A gear motor hangs under a 20 mm deck and turns a welding table through this gear. Heights are from the deck's underside.

- Drives a slewing ring with 114 outer teeth, module 5, 20 degrees, at 330 mm centres, from height 25 to 65.
- Motor shaft: 45.03 diameter from a shoulder at 8 to its end at 72.5. Key 14 x 9 x 63, sunk 5.5, flush with the end.
- The shaft comes up through a 130 hole in the deck.
- A turning plate of 275 radius lies on the ring, from 65 to 87; the table begins at 87. An end washer 9 mm thick must fit under it and clamp the gear, not the shaft.
- Torque 316 N m in work, 663 N m at most, both ways.
- Greased, open to dust.

The centres and the ring leave 18 teeth, 100 mm over the tips. That reaches to 280 from the table's axis, so it passes the turning plate with 5 mm to spare and can stand higher than the ring.

The teeth run from 22 to 73, 51 wide, and cover the ring's 40 mm face with margin at both ends. Below them a 76 mm hub reaches down through the deck's hole to the shaft's shoulder. Total length is 65, which leaves the top 0.5 mm above the shaft for the washer to clamp, and 5 mm between washer and table.

The key carries 14,040/(56 x 3.5) = 72 MPa in work. Over the keyway 11 mm of steel remains to the tooth roots. The 42CrMo4 blank is turned, broached and hobbed; its teeth are induction-hardened and its bore ground for a shrink fit.

The model, in CadQuery:

```python
"""Rotation pinion, drawn upside down: z = 0 is the top of its teeth, at height 73, and z runs down to the hub's end, at height 8."""

import math
import cadquery as cq

MODULE, BACKLASH = 5, 0.2
TURN_TEETH = 18
TURN_SHAFT_D = 45
TURN_KEY = (14, 9, 5.5)
TURN_PINION_W = 51
TURN_PINION_HUB_D = 76
TURN_PINION_L = 65


def polar(r, angle):
    return r * math.cos(math.radians(angle)), r * math.sin(math.radians(angle))


def gear_outline(teeth):
    """Involute teeth of 20 degrees, the first on +x; their roots are rounded as the hob leaves them."""
    pitch, pressure, nose = MODULE * teeth / 2, math.radians(20), 0.28 * MODULE
    base, tip, depth, step = pitch * math.cos(pressure), pitch + MODULE, 1.25 * MODULE - nose, 360 / teeth
    land = math.pi * MODULE / 4 + BACKLASH / 2 - depth * math.tan(pressure) - nose / math.cos(pressure)

    def flank(r):
        roll = math.acos(min(base / r, 1))
        return r, math.degrees((math.pi * MODULE / 2 - BACKLASH) / (2 * pitch) + math.tan(pressure) - pressure - math.tan(roll) + roll)

    def root(lean):
        slide, (x, y) = depth / math.tan(math.radians(lean)), polar(nose, lean)
        return math.hypot(slide + x, pitch - depth - y), step / 2 - math.degrees(math.atan2(slide + x, pitch - depth - y) - (slide - land) / pitch)

    foot = root(20)[0]
    side = [root(90), root(45)] + [flank(foot + (tip - foot) * f) for f in (0, 0.1, 0.3, 0.6, 1)]
    tooth = [(r, -a) for r, a in side] + [(tip, 0)] + side[::-1] + [(side[0][0], step / 2)]
    points = [polar(r, a + k * step) for k in range(teeth) for r, a in tooth]
    outline = cq.Workplane("XY").moveTo(*points[0])
    for i in range(0, len(points), 2):
        outline = outline.threePointArc(points[i + 1], points[(i + 2) % len(points)])
    return outline.close()


def keyed_bore(d, key, length, lead=1):
    width, height, depth = key
    bore = (
        cq.Workplane("XZ")
        .polyline([(0, 0), (d / 2 + lead, 0), (d / 2, lead), (d / 2, length - lead), (d / 2 + lead, length), (0, length)])
        .close()
        .revolve(360, (0, 0, 0), (0, 1, 0))
    )
    keyway = cq.Workplane("XY").box(d / 2 + height - depth + 0.3, width, length, centered=(False, True, False))
    return bore.union(keyway)


width = TURN_PINION_W
length = TURN_PINION_L

hub = (
    cq.Workplane("XY", origin=(0, 0, width))
    .circle(TURN_PINION_HUB_D / 2)
    .extrude(length - width)
    .faces(">Z")
    .edges()
    .chamfer(1)
)

result = (
    gear_outline(TURN_TEETH)
    .extrude(width)
    .union(hub)
    .cut(keyed_bore(TURN_SHAFT_D, TURN_KEY, length))
)
```
